- One of two fixed stub axles on which a 1 kg camera ball tilts in a fork. The ball's lead comes out through it.
- Datum: the ball's middle; Z outward along the axle, Y up.
- Bearing 6801 (12 x 21 x 5) at Z 33–38. The ball's side has a 66 mm recess down to Z 38 and ends at Z 44.5.
- Fork: flat face at Z 55, with 4.5 mm holes at X ±15.
- Lead: 5.5 mm, least bend radius 16.5. It leaves along the axle in a rubber bush 8.2 x 5, then runs up at Z 51.5.
- Lead duct: 24 wide, square-cornered, its foot at Y 12 and its back at Z 50; M3 screws at X ±7.5, Y 20.
- Seal ring: bore 72.1, seated on a face at Z 45, 2 mm long.
- Tilt stop: an M3 screw's head at Y -14.5 meets 3 mm pins on the same radius with 22 N.
- 100 a year.

Axle and disc are one turned piece, so the journal runs true to the seal ring's seat. The 12 mm journal has an 8 mm bore for lead and bush, which leaves a 2 mm wall; 7075 suits that thin tube and the threads.

A 15 mm shoulder at Z 38 meets only the bearing's inner ring. Behind it a 22 mm boss stays 2 mm clear of the stop pins. The disc is 72 mm across and 10 thick. Its rim is left 2 mm high for the seal ring, then slopes off at 45°.

The bore flares from 8 to 21 mm, so the lead can turn upward without an edge. A groove 7 mm wide, with its floor at Z 47, takes it to the rim. The duct's seat is milled to Z 50 and starts 3 mm below the duct's foot, so the cutter's round corners clear its square ones. Two M4 threads take the fork's screws, and three M3 threads the duct and the stop.

CAD program (build123d, mm):

```python
"""Cable disc. The left stub axle, 12 k6. It is hollow, and flares to the lead's bend; outside the bush, the lead stands still in a bed of silicone."""

from build123d import *

FORK_HALF = 55
LEAD_WAY = 6
DUCT_W = 24
DUCT_Y = 50
DUCT_FOOT = 12
DUCT_SCREWS = [(-7.5, 20), (7.5, 20)]
TILT_GEAR_PCD = 29
BALL_INNER = 31.5
BALL_RECESS = 38
DISC_Y = 45
DISC_SCREW = 15
DISC_R = 36
DISC_RIM = 2
X, Y, Z = Vector(1, 0, 0), Vector(0, 1, 0), Vector(0, 0, 1)
UNDER = (Align.CENTER, Align.CENTER, Align.MAX)


def at(x=0, y=0, z=0, way=Z):
    """A place whose own z points along way."""
    return Plane((x, y, z), x_dir=Y if abs(way.X) > 0.9 else X, z_dir=way).location


def spots(points, z=0, way=Z):
    return [at(x, y, z, way) for x, y in points]


def half_section(*points):
    """The section of a round piece through (r, z); a third number chamfers that corner."""
    outline = []
    for k, p in enumerate(points):
        here = Vector(*p[:2])
        neighbours = [Vector(*points[(k + step) % len(points)][:2]) for step in (-1, 1)]
        outline += [here + (n - here).normalized() * p[2] for n in neighbours] if len(p) > 2 else [here]
    with BuildSketch(Plane.XZ) as sketch:
        Polygon(*[(v.X, v.Y) for v in outline], align=None)
    return sketch.sketch


def oblong(size, radius, centre=(0, 0), z=0):
    with BuildSketch(Plane.XY.offset(z)) as sketch:
        with Locations(centre):
            RectangleRounded(*size, radius)
    return sketch.sketch


def drill(places, d, depth):
    with Locations(*places):
        Cylinder(d / 2, depth, align=UNDER, mode=Mode.SUBTRACT)


AXLE_END = BALL_INNER + 1
DISC_JOURNAL = [(6, AXLE_END, 0.4), (6, BALL_RECESS), (7.48, BALL_RECESS)]
DISC_EDGE = [(DISC_R, DISC_Y), (DISC_R, FORK_HALF, FORK_HALF - DISC_Y - DISC_RIM)]
DISC_SCREWS, STOP_SCREW = [(-DISC_SCREW, 0), (DISC_SCREW, 0)], (0, -TILT_GEAR_PCD / 2)


def cable_disc_blank():
    flare = [(10.5, FORK_HALF), (10.5, DISC_Y + DISC_RIM), (7, DISC_Y - 0.3), (4, DISC_Y - 4.5)]
    with BuildPart() as part:
        revolve(half_section((4, AXLE_END, 0.4), *DISC_JOURNAL, (7.48, BALL_RECESS + 1.5), (11, BALL_RECESS + 1.5), (11, DISC_Y), *DISC_EDGE, *flare), Axis.Z)
    return part.part


def disc_ways():
    """The duct's seat and the lead's groove, each at its floor."""
    return [oblong((DUCT_W + 0.6, DISC_R), 3, (0, DUCT_FOOT - 3 + DISC_R / 2), DUCT_Y), oblong((LEAD_WAY + 1, DISC_R + 6), 3, (0, DISC_R / 2 + 3), DISC_Y + DISC_RIM)]


blank, ways = cable_disc_blank(), disc_ways()
with BuildPart() as part:
    add(blank)
    for way in ways:
        extrude(way, FORK_HALF - DISC_Y, mode=Mode.SUBTRACT)
    drill(spots(DISC_SCREWS, FORK_HALF), 4, FORK_HALF - DISC_Y)
    drill(spots([*DUCT_SCREWS, STOP_SCREW], FORK_HALF), 3, FORK_HALF - DISC_Y)

result = part.part
```
